Gas leaves an oil-filled pump tank through a 50 mm hole in the steel lid, at up to 490 L/min, and a shield under that hole must keep oil thrown up by the exhaust flaps from going straight out. With the hole's centre on the lid's underside as datum, the oil lies 88 mm below, the main flap blows from 25 mm along and 26 mm across, a ledge stands 71 mm away lengthwise, a tube 44 mm to one side and a filler hole 48 mm to the other. The shield also carries an upright M6 rod on the hole's axis, which weighs about 0.12 kg with its mist discs and nuts, in damp, oily air below 80 °C; one goes into each of 600 pumps a year.

Oil drops fly straight, while gas can turn a corner. So a flat floor hangs 28.5 mm under the hole on two legs, and the gas has to go round it through the open long sides.

The floor is about 100 x 70 mm. It covers the 50 mm hole with 25 mm to spare lengthwise and 10 mm across, and it also lies over the main flap's port. Each open side is 98.5 mm long and 28.5 mm high. Together they give 5,600 mm², so 490 L/min passes at about 1.5 m/s, against 4.2 m/s in the hole.

I cut it by laser from 1.5 mm DC01 sheet and make four plain bends. Painting protects it from the damp exhaust. Two feet, 15 mm long, lie flat under the lid to be welded. They bring the length to 130 mm, which ends 6 mm short of the ledge. A 6.6 mm hole in the middle of the floor takes the rod.

The model, in OpenSCAD:

```openscad
// Splash baffle.

$fn = 96;
eps = 0.01;

CLEAR_6 = 6.6;
BAFFLE_L = 100;
BAFFLE_W = 70;
BAFFLE_FOOT = 15;
BAFFLE_DROP = 30;
BAFFLE_T = 1.5;

function heading(a, b) = atan2(b.y - a.y, b.x - a.x);
function left(angle) = [-sin(angle), cos(angle)];

// The arc at corner b of the line a-b-c, shifted to the left by s; r is the radius of the line itself.
function bend(a, b, c, r, s) =
    let (
        u = (b - a) / norm(b - a),
        v = c - b,
        start = heading(a, b),
        turn = atan2(cross(u, v), u * v),
        k = sign(turn),
        centre = b - u * r * tan(abs(turn) / 2) + k * r * left(start),
        steps = ceil($fn * abs(turn) / 360)
    )
    [for (i = [0 : steps]) centre + (s - k * r) * left(start + turn * i / steps)];

// One face of the sheet, at a distance s to the left of its middle line.
function face_line(points, r, s) =
    let (n = len(points))
    [
        points[0] + s * left(heading(points[0], points[1])),
        for (i = [1 : n - 2]) each bend(points[i - 1], points[i], points[i + 1], r, s),
        points[n - 1] + s * left(heading(points[n - 2], points[n - 1]))
    ];

// The edge of a bent sheet, from its middle line, thickness and inside radius.
module strip(points, t, r) {
    upper = face_line(points, r + t / 2, t / 2);
    lower = face_line(points, r + t / 2, -t / 2);
    polygon(concat(upper, [for (i = [len(lower) - 1 : -1 : 0]) lower[i]]));
}

// Holes down from z = 0.
module drill(places, d, depth) {
    for (p = places)
        translate([p.x, p.y, -depth - eps])
            cylinder(d = d, h = depth + 2 * eps);
}

function baffle_line() =
    let (x = BAFFLE_L / 2, high = -BAFFLE_T / 2, low = BAFFLE_T / 2 - BAFFLE_DROP)
    [[-x - BAFFLE_FOOT, high], [-x, high], [-x, low], [x, low], [x, high], [x + BAFFLE_FOOT, high]];

module baffle() {
    difference() {
        rotate([90, 0, 0])
            linear_extrude(height = BAFFLE_W, center = true)
                strip(baffle_line(), BAFFLE_T, BAFFLE_T);
        drill([[0, 0]], CLEAR_6, BAFFLE_DROP);
    }
}

baffle();
```
